This hood carries the single nozzle of a spraying drone and hides the end of its feed pipe. It sits on an 8 mm aluminium tube that rises 19° toward the hub in level flight; the nozzle must then point plumb down. From 17 mm outboard of the hood's middle the tube bends down by a further 36°, at 16 mm radius. The feed, a 4 mm pipe with a least bend radius of 12 mm, turns off the tube's axis 8 mm outboard of the hood's middle, at 35° to the tube and toward the hub, and so leaves the underside 2.3 mm outboard.

It ends in a nozzle holder that reaches 24 mm up into the hood and screws into a bonded nylon insert, 17 mm across and 10 mm long. The holder bears all the pressure, and the jet's reaction is half a newton. Rain and spray must not stay inside. We need 40 a year.

With no pressure and hardly any load, shape and room decide. Hollow branches at odd angles would need a costly mould, so at 40 a year the hood is printed in red resin with 2 mm walls. At the steps where the branches swell they thin to 1.4 mm on the nozzle's branch and 0.9 mm on the other, which still prints and is enough for so small a load.

A round crown of 23 mm radius has its centre 29 mm under the tube's axis. From it a branch leads outboard to the nozzle's seat, 32 mm aside and 58 mm below the crown's centre. That gives the feed space to curl round into the holder from above. The seat is turned 19° against the tube, so the nozzle hangs plumb. The widest part of this branch is 24 mm in radius, which clears the tube beyond its bend by about 1 mm; at 25 mm it would just touch.

A boss, 15 mm across and 22 mm long, is bored 8.2 mm for gluing to the tube; a 14 x 6 mm window under it lets the feed in. The insert's seat has 0.1 mm all round for adhesive, and a 3 mm hole beside it drains water. A second branch ends in an open 13 mm mouth. It points only 29° below level and swells behind the mouth, so with the mouth alone some 3 ml of water would stay in it, up to 11 mm deep. A 5 mm hole drains it at the lowest point of the swelling, 64 mm from the crown's centre along the branch.

CAD program (OpenSCAD, mm):

```openscad
// Spray head. A dry hood that carries the nozzle, about the lance, which runs along x.

$fn = 96;
eps = 0.01;

MOTOR_LEAN = 5;  // inward
LANCE_D = 8;
LANCE_PATH = [[14, -63], [129, 73], [64, -160], [52, 36], [83, 0]];  // length, angle
SPRAY_CROWN = 23;
SPRAY_DROP = 29;
SPRAY_WALL = 2;
SPRAY_BOSS = [15, 22];
SPRAY_BOWL = [-62, [[20, 0], [20, 30], [24, 34], [24, 56], [19, 68], [9, 72]]];  // degrees from the lance's underside; radius, length
SPRAY_SPOUT = [42, [[19, 0], [16, 50], [22, 53], [22, 64], [18, 68], [9, 68]]];
SPRAY_MOUTH = 13;  // the spout is open; the feed comes in under the lance
SPRAY_WINDOW = [14, 6];
SPRAY_DRAIN = 5;  // at the lowest point of the spout's swelling
NOZZLE_OUT = 32;
NOZZLE_DROP = 58;
NOZZLE_BOSS = 23;
INSERT_D = 17;
INSERT_L = 10;
WEEP = 3;  // rain drains beside the insert

LANCE_RISE = -([for (p = LANCE_PATH) p[1]] * [for (p = LANCE_PATH) 1]) - 90 - MOTOR_LEAN;  // of its last straight, over level

// From the crown's centre, with z out along a branch.
module on_branch(branch)
    translate([0, 0, -SPRAY_DROP])
        rotate([0, 180 - branch[0], 0])
            children();

// Its z points plumb down.
module nozzle_seat()
    translate([0, 0, -SPRAY_DROP])
        rotate([0, 180 + LANCE_RISE, 0])
            translate([NOZZLE_OUT, 0, NOZZLE_DROP])
                children();

// A branch about z, from its half section: radius, height.
module turned(rows, inset) {
    end = rows[len(rows) - 1][1];
    side = [for (p = rows) [p[0] - inset, p[1] - (p[1] > rows[3][1] ? inset : 0)]];
    rotate_extrude()
        polygon(concat([[0, 0]], side, [[0, end - inset]]));
}

// A crown with two branches, the bowl cut level underneath: the outside, or the room in it.
module spray_body(inset)
    difference() {
        union() {
            translate([0, 0, -SPRAY_DROP])
                sphere(SPRAY_CROWN - inset);
            for (branch = [SPRAY_BOWL, SPRAY_SPOUT])
                on_branch(branch)
                    turned(branch[1], inset);
        }
        nozzle_seat()
            translate([0, 0, -inset])
                cylinder(r = SPRAY_CROWN, h = SPRAY_CROWN);
    }

// The boss around the lance, carried down into the crown.
module lance_boss() {
    size = SPRAY_BOSS[0];
    rotate([90, 0, 90])
        linear_extrude(SPRAY_BOSS[1], center = true) {
            circle(d = size);
            translate([-size / 2, -SPRAY_DROP / 2])
                square([size, SPRAY_DROP / 2]);
        }
}

module hood()
    difference() {
        union() {
            spray_body(0);
            lance_boss();
        }
        spray_body(SPRAY_WALL);
        rotate([0, 90, 0])
            cylinder(r = LANCE_D / 2 + 0.1, h = SPRAY_BOSS[1] + 2 * eps, center = true);
        translate([-SPRAY_WINDOW[0] / 2, -SPRAY_WINDOW[1] / 2, -SPRAY_DROP / 2])
            cube([SPRAY_WINDOW[0], SPRAY_WINDOW[1], SPRAY_DROP / 2]);

        rows = SPRAY_SPOUT[1];
        on_branch(SPRAY_SPOUT) {
            translate([0, 0, rows[len(rows) - 1][1] - 2 * SPRAY_WALL])
                cylinder(d = SPRAY_MOUTH, h = 2 * SPRAY_WALL + eps);
            // out through the spout's underside
            translate([rows[3][0], 0, rows[3][1]])
                rotate([0, 90, 0])
                    cylinder(d = SPRAY_DRAIN, h = 4 * SPRAY_WALL, center = true);
        }
    }

difference() {
    union() {
        hood();
        // the seat of the threaded insert
        nozzle_seat()
            translate([0, 0, -INSERT_L])
                cylinder(d = NOZZLE_BOSS, h = INSERT_L);
    }
    nozzle_seat()
        translate([0, 0, -INSERT_L - eps]) {
            cylinder(r = INSERT_D / 2 + 0.1, h = INSERT_L + 2 * eps);
            translate([0, NOZZLE_BOSS / 2 + WEEP / 2 + 0.5, 0])
                cylinder(d = WEEP, h = INSERT_L + 2 * eps);
        }
}
```
